- Joins the front and rear halves of a plastic equipment cover, so that they lift off as one.
- Datum: the cover's middle at its foot; the seam is an upright arch in one plane.
- The halves' inside faces at the seam: about 231.4 mm from the middle at 60 mm up, 218.5 mm at 180 and 229.4 mm at 240. The roof's inside is 284 mm up in the middle.
- The seam starts 32 mm above the datum on both sides.
- The walls are 3 mm ABS, with 0.15 mm between their edges. Each leans inward away from the seam, by 3 to 4 degrees at its edge and then more: 12.5 mm from the seam its inside lies 0.7 to 1.1 mm further in.
- The outside must be flush, with no fastener in sight.
- Load: hands that lift and press the cover, about 100 N.
- Flame-retardant plastic is required; 100 a year.

Two 3 mm edges butted together give too little bonding area and nothing to align them. A strip behind the seam gives both: half of its 25 mm width lies on each wall. Over some 920 mm of arch each half has more than 11,000 mm² of bond, so 100 N is about 0.01 MPa.

I use flame-retardant ABS, the walls' own plastic, so one adhesive suits both sides and heat moves them alike. The strip is 2 mm thick: it is cut straight from sheet and bent hot over a form. No mould is needed.

Its line follows the waisted sides and the crowned roof, and starts 2 mm above the seam's foot. Across its width it stays flat, while the walls lean and curve inward away from the seam. Over 12.5 mm that opens a wedge of 0.7 to 1.1 mm, widest at the seam, so the bond must be a gap-filling methacrylate, not a thin solvent cement. Clamped to the strip in a jig, both walls cure flush.

The part in CadQuery (millimetres):

```python
"""Seam strip. Lies behind the whole seam, half on each shell. Methacrylate bonds it and fills the wedge that their draft leaves; clamped to it in a jig, the two walls cure flush."""

import cadquery as cq

Z = cq.Vector(0, 0, 1)
UNIT_CROWN = 1500
SEAM_STRIP, SEAM_LINE = (25, 2), [(234.5, 34), (232.5, 49, 60), (210.5, 153, 260), (233.5, 265, 15), (0, 298, UNIT_CROWN)]  # x, z, radius inside the shells


def front(y):
    """A workplane (x, z) at y; it faces -y."""
    return cq.Workplane("XZ", origin=(0, y, 0))


def outline(points):
    """A polygon of corners (u, v) or (u, v, radius)."""
    corners = [point[:2] for point in points]
    sketch = cq.Sketch().polygon([*corners, corners[0]])
    for u, v, *radius in points:
        if radius:
            sketch = sketch.vertices(cq.selectors.NearestToPointSelector((u, v, 0))).fillet(radius[0]).reset()
    return sketch


def both_sides(points):
    """The right half of an outline, followed by its mirror image."""
    return [*points, *[(-u, *rest) for u, *rest in reversed(points)]]


def folded(workplane, points, t, width):
    """A bent strip whose metal lies left of the line through the points. A corner's third number is its inside radius; else that is t."""
    corners = [cq.Vector(*point[:2]) for point in points]
    lefts = [Z.cross(b - a).normalized() for a, b in zip(corners, corners[1:])]
    near, away = [], []
    for point, corner, before, after in zip(points, corners, lefts[:1] + lefts, lefts + lefts[-1:]):
        other = corner + (before + after) * (t / (1 + before.dot(after)))
        inside, turn = point[2] if len(point) > 2 else t, before.cross(after).z
        radii = ((), ()) if abs(turn) < 1e-9 else ((inside + t,), (inside,)) if turn > 0 else ((inside,), (inside + t,))
        near.append((corner.x, corner.y, *radii[0]))
        away.append((other.x, other.y, *radii[1]))
    return workplane.placeSketch(outline(near + away[::-1])).extrude(width)


wide, thick = SEAM_STRIP
*flank, crown = SEAM_LINE
line = both_sides(flank)
strip = folded(front(wide / 2), [*flank, crown, *line[len(flank):]], thick, wide)

result = strip
```
